The operator's panel closes the rear of a robot carrier, round the battery door. x is measured from the middle, z from the tub's lower edge.

- End wall behind it: 250 mm wide between its grilles, 248.5 mm high. M4 threads at x ±116, z 8, 93, 167, 241, and at x 0, z 8, 241. Corner guards cover x beyond 105; their M4 screws pass at x ±116, z 31 and 73.
- Door: 206 mm wide, z 102.5 to 234. M3 hinge screws pass at x ±71.5 and ±86.5, z 91.5. It is hinged at its lower edge and swings down 147°, in front of the controls.
- Openings in the wall for control bodies: 198 mm wide, z 18 to 82; 96 mm wide, z 60 to 90.
- Controls: three 19 mm buttons (22 mm heads), a 19 mm stop button (30 mm head), two 22 mm sockets (31 × 32 mm flanges), a voltmeter (50 × 24 mm). Sockets and voltmeter have M3 screws. A second stop button, on the controller above, cuts the same drives.
- Used with gloves; dew and spray. 20 a year.

A flat sheet does this job: laser cut, with no bends and no tooling. I take 3 mm DC01, powder coated. The M3 screws of sockets and voltmeter then get six turns of thread in the sheet itself, so they need no nuts.

The sheet is 250 × 247.5 mm, which leaves 1 mm free at the top. The door's cut-out is 1 mm larger than the door all round.

All controls go below the door. The three buttons stand in a row at z 75, where the narrow opening gives their bodies room. At 30 mm pitch there are 8 mm between heads, so a glove presses only one. The stop button stands apart on the left, with 8.5 mm to its nearest neighbour. The sockets sit lowest, at x ±20, so their cables hang clear of the buttons. The voltmeter fills the right side and stays 10 mm clear of the corner guard.

When open, the door hangs over all the controls and leaves only 15 mm in front of the stop button's head, too little for a gloved hand to strike it. No place on this sheet is both clear of the open door and wide enough for the 30 mm head. So I ask the door's designer for a label in the middle of its outer face, 100 × 30 mm, in polyester that bears dew and spray: "Press stop before opening". The door has none yet, and the robot must not be used without it. The button latches, so the drives stay cut while the door hides it. A label can be overlooked; whoever does so still has the controller's stop button, which the door leaves free.

The model, in CadQuery:

```python
"""Rear panel. x runs across, y up from the ground, which lies 120 mm below the tub's lower edge, and z outward from the end wall."""

import cadquery as cq

GAP = 0.5
TUB_HALF = 125
TUB_BOTTOM = 120
DECK_Z = 370
SKIN = 1.5
PANEL = 3
TUB_TOP = DECK_Z - SKIN
PANEL_SCREWS = [(x, z) for x in (-116, 116) for z in (128, 213, 287, 361)] + [(0, 128), (0, 361)]
DOOR_HALF = 103
DOOR_BOTTOM = 222
DOOR_TOP = 354
DOOR_GAP = 1
HINGE_X = 79
HINGE_WIDTH = 30
HINGE_LEAF = 17
BUTTONS = (-30, 0, 30)
BUTTON_Z = 195
SOCKETS = (-20, 20)
SOCKET_Z = 161
STOP_AT = (-59, 176)  # behind the open door; the label asked for there is to have it pressed first
DISPLAY_AT = (70, 174)
GUARD_Z = 172
GUARD_SCREWS = [(116, s * 21) for s in (1, -1)]
CLEAR = {3: 3.4, 4: 4.5}


def block(width, length, height, at, r):
    return cq.Workplane("XY").moveTo(*at).rect(width, length).extrude(height).edges("|Z").fillet(r)


def guard_spots():
    return [(s * x, GUARD_Z + z) for s in (1, -1) for x, z in GUARD_SCREWS]


def hinge_spots(leaf):
    """leaf -1 is on the panel, 1 on the door."""
    return [(s * HINGE_X + dx, DOOR_BOTTOM + leaf * (HINGE_LEAF / 2 + 2)) for s in (1, -1) for dx in (-HINGE_WIDTH / 4, HINGE_WIDTH / 4)]


BUTTON_THREAD, SOCKET_BORE, SOCKET_SCREW, DISPLAY_SCREW = 19, 22, 12, 21


def socket_spots(x=0, z=0):
    return [(x + s * SOCKET_SCREW, z + s * SOCKET_SCREW) for s in (1, -1)]


def display_spots(x=0, z=0):
    return [(x + s * DISPLAY_SCREW, z) for s in (1, -1)]


def rear_panel_holes():
    return [p for x in SOCKETS for p in socket_spots(x, SOCKET_Z)] + display_spots(*DISPLAY_AT)


door_opening = block(
    2 * (DOOR_HALF + DOOR_GAP),
    DOOR_TOP - DOOR_BOTTOM + DOOR_GAP + GAP,
    PANEL,
    (0, (DOOR_TOP + DOOR_GAP + DOOR_BOTTOM - GAP) / 2),
    3,
)
display_opening = block(33, 19, PANEL, DISPLAY_AT, 1)

panel = (
    block(2 * TUB_HALF, TUB_TOP - 1 - TUB_BOTTOM, PANEL, (0, (TUB_TOP - 1 + TUB_BOTTOM) / 2), 3)
    .cut(door_opening)
    .cut(display_opening)
    .pushPoints(PANEL_SCREWS + guard_spots())
    .circle(CLEAR[4] / 2)
    .cutThruAll()
    .pushPoints([(x, BUTTON_Z) for x in BUTTONS] + [STOP_AT])
    .circle((BUTTON_THREAD + 0.4) / 2)
    .cutThruAll()
    .pushPoints([(x, SOCKET_Z) for x in SOCKETS])
    .circle((SOCKET_BORE + 0.5) / 2)
    .cutThruAll()
    .pushPoints(hinge_spots(-1))
    .circle(CLEAR[3] / 2)
    .cutThruAll()
    .pushPoints(rear_panel_holes())
    .circle(3 / 2)
    .cutThruAll()
)

result = panel
```
